A 125 V, 20 A cable connector needs an insulating insert that holds three contact sleeves and guides the plug's pins to them. Datum: its rear face, z forward.
- Housing: recess 39 mm with a step at z 2, then a 36.6 mm hole; key 3 wide at 12 o'clock, from radius 18.4 outward.
- Plug shroud: passes round an insert of about 36 mm; the mouth's rim is at z 46.5.
- Pins: 5 mm at 12 and 8 o'clock, 7 mm at 4 o'clock, on a 17.5 mm circle.
- Sleeves, loaded from behind: tubes 7.5 and 9.5 mm, ending at z 26.5 and 34.5; collars 11 and 12 mm, 2 thick; all must float.
- Rear cover: 2.5 thick, three openings 4.5 wide at 2, 6 and 10 o'clock, outer edge at radius 18.15. It must go on without tools and stay. At the same hours its tongues, 1.2 thick, reach forward between the collars to z 6 and out to radius 15.1. Six stays in the rear housing back its rim.
- Load 150 N either way. Self-extinguishing; 5 mm creepage; fingers kept from live metal.
- 50,000 a year.

Live metal and a 150 N load call for a stiff, self-extinguishing plastic: PA6-GF30 V0, injection moulded over core pins.

The body is cored out to a 1.6 mm outer wall, with a separate tube round each sleeve. Thin webs, 1 mm at the rear and 1.9 at the front, tie the live tubes to the wall. The larger earth tube merges with the wall, so a flute outside, 5 to 6 mm wide, keeps that spot from becoming a thick lump.

Each sleeve has 0.35 mm of radial room at the front of its pocket. Ahead of it the bore narrows to 1 mm over the pin's diameter. That is 6 mm at the live poles, too small for a finger, and a countersink leads the pin in. The collars are only 3.7 mm apart at the closest, so the tubes leave room for the cover's tongues, which carry the creepage past 5 mm.

The 1.75 mm flange takes the pull on the housing's step, and a notch in it fits the key. A push goes through the cover to the rear housing's stays. Three hooks pass through the cover's openings. They are 1 mm thick and rooted 9.75 mm from their catch, so bending 0.55 mm to snap strains them by about 1%.

The model, in FreeCAD:

```python
"""Contact carrier."""

import FreeCAD as App
import Part
from FreeCAD import Vector
import math

WALL, DRAFT, PLAY = 2.5, 0.6, 0.25
SLOPE = math.tan(math.radians(DRAFT))
INSERT_R = 18.1
PITCH_R = 8.75
LINE_PIN = 5
EARTH_PIN = 7
GUIDE_OVER = 1
EARTH_AT, LINES_AT, GAPS_AT = -30, (90, 210), 30
POLES = [(EARTH_AT, EARTH_PIN), *((a, LINE_PIN) for a in LINES_AT)]
SETBACK = {LINE_PIN: 20, EARTH_PIN: 12}  # from the rim to each sleeve: earth makes first
MOUTH = 49
RECESS_R = 19.5
RECESS_L = 4.5
KEY_W, KEY_R = 3, 18.4  # sets the insert's clock position
TINE_WALL = 1.25
COLLAR_T = 2
FLOAT = 0.1
SLEEVE_Z = WALL + FLOAT
FLANGE_R, INSERT_L, INSERT_WALL, TUBE_WALL = RECESS_R - 0.15, MOUTH - 1 - WALL, 1.6, 1.3
GUIDE_DRAFT = 2  # stiffens the tips of the core pins and evens the wall of the tubes
WEB_T, FLUTE_W, FLUTE_R = 1, 5, 15.6
HOOK_W, HOOK_T, HOOK_ROOT, HOOK_CATCH, BARB, WINDOW_W = 4.2, 1, 7, -WALL - PLAY, 0.6, 4.5

Z_DIR = Vector(0, 0, 1)


def about_z(shape, angle):
    return shape.rotated(Vector(0, 0, 0), Z_DIR, angle)


def turned(points, arc=360, start=0):
    """Revolves an outline of (radius, z) about z."""
    outline = Part.makePolygon([Vector(r, 0, z) for r, z in points + points[:1]])
    face = about_z(Part.Face(outline), start)
    return face.revolve(Vector(0, 0, 0), Z_DIR, arc)


def cored(d, z0, z1, at=(0, 0), draft=DRAFT):
    """A core of diameter d at z0 that widens by the draft toward z1."""
    r0 = d / 2
    r1 = r0 + abs(z1 - z0) * math.tan(math.radians(draft))
    if z0 > z1:
        r0, r1 = r1, r0
    return Part.makeCone(r0, r1, abs(z1 - z0), Vector(*at, min(z0, z1)))


def rectangle(x0, x1, y, z, r=0):
    """A rectangle from x0 to x1 and -y to y, with corners of radius r."""
    if r == 0:
        return Part.makePolygon([Vector(x0, -y, z), Vector(x1, -y, z), Vector(x1, y, z),
                                 Vector(x0, y, z), Vector(x0, -y, z)])
    centres = [(x1 - r, y - r), (x0 + r, y - r), (x0 + r, r - y), (x1 - r, r - y)]
    arcs = [Part.makeCircle(r, Vector(cx, cy, z), Z_DIR, 90 * i, 90 * i + 90)
            for i, (cx, cy) in enumerate(centres)]
    edges = []
    for i, arc in enumerate(arcs):
        following = arcs[(i + 1) % 4]
        edges += [arc, Part.makeLine(arc.Vertexes[-1].Point, following.Vertexes[0].Point)]
    return Part.Wire(edges)


def block(x0, x1, width, z0, z1, draft=DRAFT, r=0):
    """A block that narrows on all sides by the draft from z0 toward z1."""
    inset = abs(z1 - z0) * math.tan(math.radians(draft))
    wide = rectangle(x0, x1, width / 2, z0, r)
    narrow = rectangle(x0 + inset, x1 - inset, width / 2 - inset, z1, r - inset if r else 0)
    return Part.makeLoft([wide, narrow], True, True)


def polar(r, angle):
    return r * math.cos(math.radians(angle)), r * math.sin(math.radians(angle))


def insert_wall(z):
    return INSERT_R - z * SLOPE, z


def sleeve_r(pin):
    return pin / 2 + TINE_WALL


def sleeve_l(pin):
    return MOUTH - SETBACK[pin] - SLEEVE_Z


def key_notch(depth):
    width = KEY_W + PLAY
    return Part.makeBox(width, 3, depth, Vector(-width / 2, KEY_R - PLAY, 0))


flange_t, tube_end, deep = RECESS_L - WALL - PLAY, COLLAR_T + 2 * FLOAT, INSERT_L - WALL

inner, tip = INSERT_R - HOOK_T, HOOK_CATCH - 2
hook = turned([(inner - 0.15, HOOK_ROOT), (inner, tip), (INSERT_R - 0.2, tip), (INSERT_R + BARB, HOOK_CATCH - 0.4),
               (INSERT_R + BARB, HOOK_CATCH), insert_wall(HOOK_CATCH), insert_wall(HOOK_ROOT)], 60, -30)
hook = hook.common(block(0, 2 * INSERT_R, HOOK_W, HOOK_ROOT, tip, 2 * DRAFT))

part = turned([(0, 0), (FLANGE_R, 0), (FLANGE_R, flange_t), insert_wall(flange_t), insert_wall(INSERT_L - 1),
               (insert_wall(INSERT_L)[0] - 1, INSERT_L), (0, INSERT_L)])

# cored out round one tube for each pole; thin webs tie the live ones to the wall
core_r = INSERT_R - INSERT_WALL
core = Part.makeCone(core_r, core_r - deep * SLOPE, deep)
for angle, pin in POLES:
    tube = cored(2 * (sleeve_r(pin) + TUBE_WALL + (deep + tube_end) * SLOPE), tube_end, deep, (PITCH_R, 0))
    web = FLUTE_W + 2 * INSERT_WALL if pin == EARTH_PIN else WEB_T
    tube = tube.fuse(block(PITCH_R, 2 * PITCH_R, web + 2 * deep * SLOPE, deep, tube_end))
    core = core.cut(about_z(tube.removeSplitter(), angle))
part = part.cut(core)

# a flute keeps the wall even where the earth tube joins it
flute = block(FLUTE_R, FLUTE_R + FLUTE_W, FLUTE_W + 2 * deep * SLOPE, INSERT_L, HOOK_ROOT, r=1)
part = part.cut(about_z(flute, EARTH_AT))

for angle, pin in POLES:  # a narrow bore leads each pin to its floating sleeve
    pocket = sleeve_l(pin) + 1
    at = polar(PITCH_R, angle)
    part = part.cut(cored(2 * (sleeve_r(pin) + PLAY + FLOAT), pocket, 0, at))
    part = part.cut(cored(pin + GUIDE_OVER, deep, pocket, at, GUIDE_DRAFT))
    hole_r, sink_r = (pin + GUIDE_OVER) / 2, pin / 2 + 1.2
    part = part.cut(Part.makeCylinder(hole_r, WALL, Vector(*at, deep)))
    sink_t = sink_r - hole_r
    part = part.cut(Part.makeCone(hole_r, sink_r, sink_t, Vector(*at, INSERT_L - sink_t)))

window = block(INSERT_R - 2.5, INSERT_R + 2.5, WINDOW_W + 2, 0, HOOK_ROOT, 2 * DRAFT)
gaps = [GAPS_AT + i * 360 / len(POLES) for i in range(len(POLES))]
for angle in gaps:
    part = part.cut(about_z(window, angle))
for angle in gaps:
    part = part.fuse(about_z(hook, angle))
part = part.cut(key_notch(flange_t))

result = part.removeSplitter()
Part.show(result)
```
